200 a year: the upright of an indoor robot, between a steel foot flange and a steel neck flange, both welded on. Heights are from the foot flange's top; the neck flange's underside is at 282 mm.

A loaded crossbar with a flat back bolts to the front. It has M5 nuts 13 mm to each side of the middle, at 38 and 193 mm. One person must be able to hang it and then tighten it from behind, as its front is full of parts. The cap screws' heads are 8.5 mm in diameter.

Cables run inside from end to end, through 35 mm bores in the flanges. Three more enter from the front at 98 mm, through a grommet made for a 30 mm hole. The crossbar has a slot there, 40 mm wide and from 68 to 118 mm, which clears the grommet's 35 mm rim, also while the bar is hung 10 mm high.

The head weighs 11 kg, and a child may push it with 100 N, 573 mm up.

A closed section resists pushes from every side and hides the cables, so I saw a 282 mm length of 50 x 50 x 2 mm square tube. S235 welds readily to the flanges. Inside, 46 mm clears the 35 mm bores.

The 30 mm port in the front wall makes the weakest section. There the push gives 100 N x 475 mm = 47.5 N m, and with a section modulus of about 3.4 cm³ the stress is only 14 MPa. Cable room sets the size.

For hanging, the front wall has four keyholes: a 10 mm hole that passes a screw's head, with a 5.5 mm slot running 10 mm down from it. The crossbar comes with its screws started, drops home and holds itself. Four 10 mm holes in the rear wall, level with the screws, let the key through to tighten them.

CAD program (CadQuery, mm):

```python
"""Mast."""

import cadquery as cq

CLEAR = {3: 3.4, 4: 4.5, 5: 5.5, 6: 6.6, 8: 9}  # clearance holes
GROMMET_HOLE = 30
LEG_TOP = 240
HIP_T = 6
FLANGE_T = 6
HIP_TOP = LEG_TOP + HIP_T
MAST = 50
MAST_WALL = 2
MAST_TOP = 534
TUBE_BOLT_X, KEY_HOLE, CROSSBAR_BOLTS = 13, 10, (290, 445)
KEYHOLE_DROP = 10  # crossbar and head are hung in keyholes by their started screws
MAST_PORT_Z = 350

MAST_BASE = HIP_TOP + FLANGE_T
TUBES = {"Mast": (MAST_TOP - MAST_BASE, [z - MAST_BASE for z in CROSSBAR_BOLTS], (-1, MAST_PORT_Z - MAST_BASE))}  # length, bolt heights, (side, height) of the cable port


def rounded(size, length):
    return cq.Workplane("XY").rect(size[0], size[1]).extrude(length).edges("|Z").fillet(size[2])


def tube_bolts(heights):
    return [(s * TUBE_BOLT_X, z) for s in (1, -1) for z in heights]


def keyholes(heights):
    """On a tube's front wall."""
    front = cq.Workplane("XZ", origin=(0, -MAST / 2, 0))
    slots = (
        front.pushPoints([(x, z + KEYHOLE_DROP / 2) for x, z in tube_bolts(heights)])
        .slot2D(KEYHOLE_DROP + CLEAR[5], CLEAR[5], 90)
        .extrude(-(MAST_WALL + 1))
    )
    heads = (
        front.pushPoints([(x, z + KEYHOLE_DROP) for x, z in tube_bolts(heights)])
        .circle(KEY_HOLE / 2)
        .extrude(-(MAST_WALL + 1))
    )
    return slots.union(heads)


def tube(length, bolts, port):
    side, port_z = port
    inner = MAST - 2 * MAST_WALL
    key_passages = (
        cq.Workplane("XZ", origin=(0, MAST / 2, 0))
        .pushPoints(tube_bolts(bolts))
        .circle(KEY_HOLE / 2)
        .extrude(5)
    )  # the key passes the rear wall
    cable_port = (
        cq.Workplane("XZ", origin=(0, side * MAST / 2, 0))
        .center(0, port_z)
        .circle(GROMMET_HOLE / 2)
        .extrude(side * 5)
    )
    return (
        rounded((MAST, MAST, 2 * MAST_WALL), length)
        .cut(rounded((inner, inner, MAST_WALL), length))
        .cut(keyholes(bolts))
        .cut(key_passages)
        .cut(cable_port)
    )


result = tube(*TUBES["Mast"])
```
